- Job: a permanent bolting point for earthing leads on the painted steelwork of an outdoor substation kiosk.
- It stands on steel from 2 mm sheet upward.
- Mates with a ring lug M8, 1 mm thick, for leads up to 35 mm².
- The lug is held by an M8 x 10 screw with a captive toothed washer, 14 across and 0.8 thick.
- The lug's seat must stand 15 to 25 mm off the steel, so that the lead's barrel clears it.
- The seat must conduct for the kiosk's life, at -45 to +40 °C in damp air.
- No water may pass through the boss into a hollow post.
- 2700 a year.

The seat can't be painted, yet it must not rust, so the boss is stainless steel 304. It is tapped and parted from 16 mm bright bar: a plain round needs only one chucking.

At 16 across, the end face carries the whole 14 mm washer. The length of 20 puts the lug in the middle of the allowed range.

The screw enters 10 - 1 - 0.8 = 8.2 mm, and the M8 thread is 12 deep, so it never bottoms. The core hole runs two pitches further for the tap's lead. About 3.5 mm of solid metal is left at the foot, which keeps the boss watertight and gives the weld a closed base.

CAD program (build123d, mm):

```python
"""Earth boss."""

from functools import cache
from build123d import *

BOSS_D = 16
BOSS_L = 20
BOSS_THREAD = 12
PITCH = {4: 0.7, 5: 0.8, 6: 1, 8: 1.25, 10: 1.5, 12: 1.75, 16: 1.5, 20: 1.5, 32: 1.5, 36: 2, 40: 1.5}
TAP_DRILL = {4: 3.3, 5: 4.2, 6: 5, 8: 6.8, 10: 8.5, 12: 10.2, 16: 14.5, 36: 34}
ON_PLANE = (Align.CENTER, Align.CENTER, Align.MIN)


def turn(*profile, mode=Mode.ADD):
    """Revolves a profile of (radius, z) about Z; a third size rounds that corner."""
    with BuildSketch(Plane.XZ) as section:
        Polygon(*[corner[:2] for corner in profile], align=None)
        for r, z, rounding in (corner for corner in profile if len(corner) > 2):
            fillet(section.vertices().sort_by_distance((r, z))[0], rounding)
    revolve(section.sketch.faces(), axis=Axis.Z, mode=mode)


def tap_blind(d, z, depth):
    """A tapped hole on the axis, from z upward or downward; its core hole goes two pitches further."""
    way, core = (1 if depth > 0 else -1), TAP_DRILL[d] / 2
    floor = z + depth + way * 2 * PITCH[d]
    turn((0, z), (d / 2, z), (d / 2, z + depth), (core, z + depth), (core, floor), (0, floor + way * 0.6 * core), mode=Mode.SUBTRACT)


def tapped_boss(length):
    Cylinder(BOSS_D / 2, length, align=ON_PLANE)
    tap_blind(8, length, -BOSS_THREAD)


@cache
def make_earth_boss():
    with BuildPart() as part:
        tapped_boss(BOSS_L)
    return part.part


result = make_earth_boss()
```
